We need 120,000 pulleys a year to pass a gearmotor's torque, 3 N m rated and 4.5 N m peak at 65 rpm, to the rubber-like track of a pool robot and, on one side, to a gear as well, all running in pool water. Measured outward from the pulley's inner face, a 12 mm hexagonal pin enters to 17 mm, from a 15 mm round body that ends 0.3 mm short of the face; the track runs from 8 to 28 mm, and a 17 × 35 × 10 mm plastic ball bearing sits from 21.5 to 31.5 mm, its inner ring on a fixed stub. The gear has 28 teeth of module 3, 20°, stub height 0.8 and profile shift −0.25, lies 66 mm away and spans 0 to 28 mm; the track fits 16 teeth of the same form, and its two runs load the pulley with up to 160 N.

One set of teeth can serve both track and gear, so the pulley is a 16-tooth wheel with a shift of +0.25, which keeps the 66 mm centres. Acetal suits teeth that run wet without grease. The teeth carry 0.6° of draft toward the inner end, and a 60 mm flange at the outer end stops the track from walking off.

The bearing's pocket opens through that flange. A plain drafted bore would not hold the ring true, so eight slim ribs stand 0.06 mm into its radius and crush as it is pressed in.

From the other side the body is cored to 38 mm, leaving at least 2.2 mm under the teeth and a 2.5 mm web. An 18 mm hub holds the hexagon, 12.2 mm across flats at its deep end, so the pin goes in loose and forgives small misalignment. It does not stay free of load: the track pulls 8.5 mm inward of the bearing's middle, and a single ball bearing hardly resists tipping, so the pulley leans on the pin. Of the 160 N the pin then takes 53 N if it bears at the hexagon's mouth and 143 N if it bears at the deep end, and the gearmotor's shaft must be rated for that side load. Eight ribs of 2 mm carry the torque from hub to rim. The tool parts under the flange and needs no slides.

The part in FreeCAD (millimetres):

```python
"""Drive pulley. Z points outward, and the inner face, from which the brief measures, lies at z = 162."""

import math
import FreeCAD as App
import Part
from FreeCAD import Vector

SKIN = 2.5
DRAFT, LEAST_DRAFT = 1.0, 0.6
PRESS = 0.06
FLANGE_Y = (191.0, 193.5)
MODULE, STUB, SHIFT, BACKLASH = 3.0, 0.8, 0.25, 0.5
PULLEY_TEETH = 16
GEAR_Y = 162.0
PULLEY_FLANGE_D, BEARING = 60.0, (17.0, 35.0, 10.0)  # bearing size 6003
BEARING_Y = FLANGE_Y[1] - BEARING[2]
HEX_AF = 12.0
HEX_BODY_D = 15.0


def rect(u0, u1, v0, v1, z):
    return [Vector(u0, v0, z), Vector(u1, v0, z), Vector(u1, v1, z), Vector(u0, v1, z)]


def polar(r, degrees, z):
    return Vector(r * math.cos(math.radians(degrees)), r * math.sin(math.radians(degrees)), z)


def hexagon(flats, z):
    return [polar(flats / math.sqrt(3), 60 * k, z) for k in range(6)]


def lean(depth, draft=LEAST_DRAFT):
    return abs(depth) * math.tan(math.radians(draft))


def prism(foot, head):
    """A solid between two outlines with the same number of corners."""
    return Part.makeLoft([Part.makePolygon(corners + corners[:1]) for corners in (foot, head)], True, True)


def cone(d, start, end, draft):
    """A cone about Z that has its diameter at start and narrows by the draft toward end."""
    depth = abs(end - start)
    return Part.makeCone(d / 2, d / 2 - lean(depth, draft), depth, Vector(0, 0, start), Vector(0, 0, end - start))


def ring_of(solid, count, first=0.0):
    return [solid.rotated(Vector(0, 0, 0), Vector(0, 0, 1), first + 360 * k / count) for k in range(count)]


def gear_outline(teeth, shift, z, inset):
    """Involute stub teeth of 20 degrees, the first one on +X."""
    pitch, angle = MODULE * teeth / 2, math.radians(20)
    base, tip, root = pitch * math.cos(angle), pitch + MODULE * (STUB + shift) - inset, pitch - MODULE * (STUB + 0.25 - shift) - inset
    thick = MODULE * (math.pi / 2 + 2 * shift * math.tan(angle)) - BACKLASH / 2 - 2 * inset

    def flank(r, side, middle):
        roll = math.acos(min(base / r, 1))
        return polar(r, middle + side * math.degrees(thick / (2 * pitch) + math.tan(angle) - angle - math.tan(roll) + roll), z)

    edges, step, waist = [], 360 / teeth, (max(root, base) + tip) / 2
    for k in range(teeth):
        rise, fall = ([flank(r, side, k * step) for r in (root, waist, tip)] for side in (-1, 1))
        edges += [
            Part.Arc(*rise).toShape(),
            Part.LineSegment(rise[2], fall[2]).toShape(),
            Part.Arc(*fall[::-1]).toShape(),
            Part.LineSegment(fall[0], flank(root, -1, (k + 1) * step)).toShape(),
        ]
    return Part.Wire(edges)


def gear(teeth, shift, start, end, draft=LEAST_DRAFT):
    return Part.makeLoft([gear_outline(teeth, shift, start, 0), gear_outline(teeth, shift, end, lean(end - start, draft))], True, True)


web, seat = BEARING_Y - 1.5, BEARING[1] / 2 - PRESS

# toothed body and flange
pulley = gear(PULLEY_TEETH, SHIFT, FLANGE_Y[0], GEAR_Y)
flange = Part.makeCylinder(PULLEY_FLANGE_D / 2, FLANGE_Y[1] - FLANGE_Y[0], Vector(0, 0, FLANGE_Y[0]))
flange = flange.makeFillet(1, [e for e in flange.Edges if e.CenterOfMass.z > FLANGE_Y[1] - 0.1])
pulley = pulley.fuse(flange).removeSplitter()

# bearing seat
pulley = pulley.cut(Part.makeCone(seat + 1.3, seat + 1.5, BEARING[2], Vector(0, 0, BEARING_Y)))
pulley = pulley.cut(Part.makeCylinder(seat - 2, BEARING_Y - web, Vector(0, 0, web)))
rib = prism(*[
    [Vector(seat, -half, z), Vector(seat + 1.8, -half - 0.8, z), Vector(seat + 1.8, half + 0.8, z), Vector(seat, half, z)]
    for z, half in ((BEARING_Y, 0.45), (FLANGE_Y[1] - 0.5, 0.25))
])
pulley = pulley.fuse(ring_of(rib, PULLEY_TEETH // 2, first=180 / PULLEY_TEETH)).removeSplitter()  # crush ribs for the bearing
pulley = pulley.cut(cone(seat * 2 + 4, FLANGE_Y[1], FLANGE_Y[1] - 1.5, 55))

# hollow inner side with a hub and spokes
pulley = pulley.cut(cone(38, GEAR_Y, web - SKIN, DRAFT))
pulley = pulley.fuse(cone(HEX_AF + 6, GEAR_Y, web - 1, -DRAFT)).removeSplitter()
inset = lean(web - 1 - (GEAR_Y + 1))
spoke = prism(rect(8, 20, -1, 1, web - 1), rect(8 + inset, 20 - inset, -1 + inset, 1 - inset, GEAR_Y + 1))
pulley = pulley.fuse(ring_of(spoke, 8)).removeSplitter()

# hexagon socket
flats = HEX_AF + 0.2
pulley = pulley.cut(prism(hexagon(flats, web - SKIN), hexagon(flats + 2 * lean(web - SKIN - GEAR_Y), GEAR_Y)))
pulley = pulley.cut(cone(HEX_BODY_D - 0.2, GEAR_Y, GEAR_Y + 1, 55))

result = pulley.removeSplitter()
Part.show(result)
```
